Design the grip of a toy hammer, 10,000 a year, for a three-year-old's hand.

Zero is the grip's foot, on which the hammer stands on a worktop when stored. The hammer's shaft is a 12 mm round stick on the grip's axis; its lower end is 30 mm up, and it is glued into the grip.

The stored hammer passes through a 26 mm round hole in a shelf that lies from 68 to 77 mm above the worktop. The hole's lower edge is rounded to 4 mm. The child pulls the hammer straight up by its head, usually with the shaft leaning on the hole's rim, and the grip must follow through without catching.

The glued joint must bear a 90 N pull.

Catching under the shelf is the problem to solve. A grip with a square shoulder would hook on the hole as the hammer is lifted. So the top 8 mm is a cone, from about 21 mm down to 14 mm, only 1 mm proud of the shaft all round. Together with the hole's rounded edge it steers the grip into the middle.

Below the cone the grip swells gently to 24 mm, which fills a small hand and passes the 26 mm hole with 2 mm to spare. It is 70 mm long, so the stored hammer has only the cone's tip inside the shelf. The foot's edge is rounded to 7 mm.

It is turned from beech, bored 12.1 mm across and 40 mm deep, tumbled and painted. The glue face of π × 12 × 40 = 1,500 mm² sees 0.06 MPa at 90 N. The cone's rim is under 1 mm thick and relies on the glued shaft behind it.

The model, in OpenSCAD:

```openscad
// Hammer grip.

$fn = 96;

GLUE = 0.1;
HAMMER_SHAFT_D = 12;
GRIP_D = 24;
GRIP_TOP_D = 21;
GRIP_TOP = 62;
GRIP_ROUND = 7;
GRIP_IN = 40;
GRIP_NOSE_D = 14;
GRIP_L = 70;  // the grip's cone steers it up through the shelf

eps = 0.01;
ARC_STEPS = 24;

function unit(v) = v / norm(v);

// Points of the arc that rounds corner p between its neighbours a and b.
function fillet(a, p, b, radius) =
    let (
        u = unit(a - p),
        v = unit(b - p),
        angle = acos(u * v),
        normal = [-u.y, u.x],
        centre = p + u * radius / tan(angle / 2) - normal * radius,
        start = atan2(normal.y, normal.x)
    )
    [for (i = [0 : ARC_STEPS])
        let (t = start + (180 - angle) * i / ARC_STEPS)
        centre + radius * [cos(t), sin(t)]];

// A face through convex corners [x, y, radius], counterclockwise.
module outline(corners) {
    n = len(corners);
    points = [for (c = corners) [c.x, c.y]];
    polygon([
        for (i = [0 : n - 1])
            each corners[i].z > 0
                ? fillet(points[(i + n - 1) % n], points[i], points[(i + 1) % n], corners[i].z)
                : [points[i]]
    ]);
}

module grip() {
    difference() {
        rotate_extrude()
            outline([
                [0, 0, 0],
                [GRIP_D / 2, 0, GRIP_ROUND],
                [GRIP_D / 2, GRIP_TOP / 2, 300],
                [GRIP_TOP_D / 2, GRIP_TOP, GRIP_ROUND],
                [GRIP_NOSE_D / 2, GRIP_L, 0],
                [0, GRIP_L, 0]
            ]);
        translate([0, 0, GRIP_L - GRIP_IN])
            cylinder(d = HAMMER_SHAFT_D + GLUE, h = GRIP_IN + eps);
    }
}

grip();
```
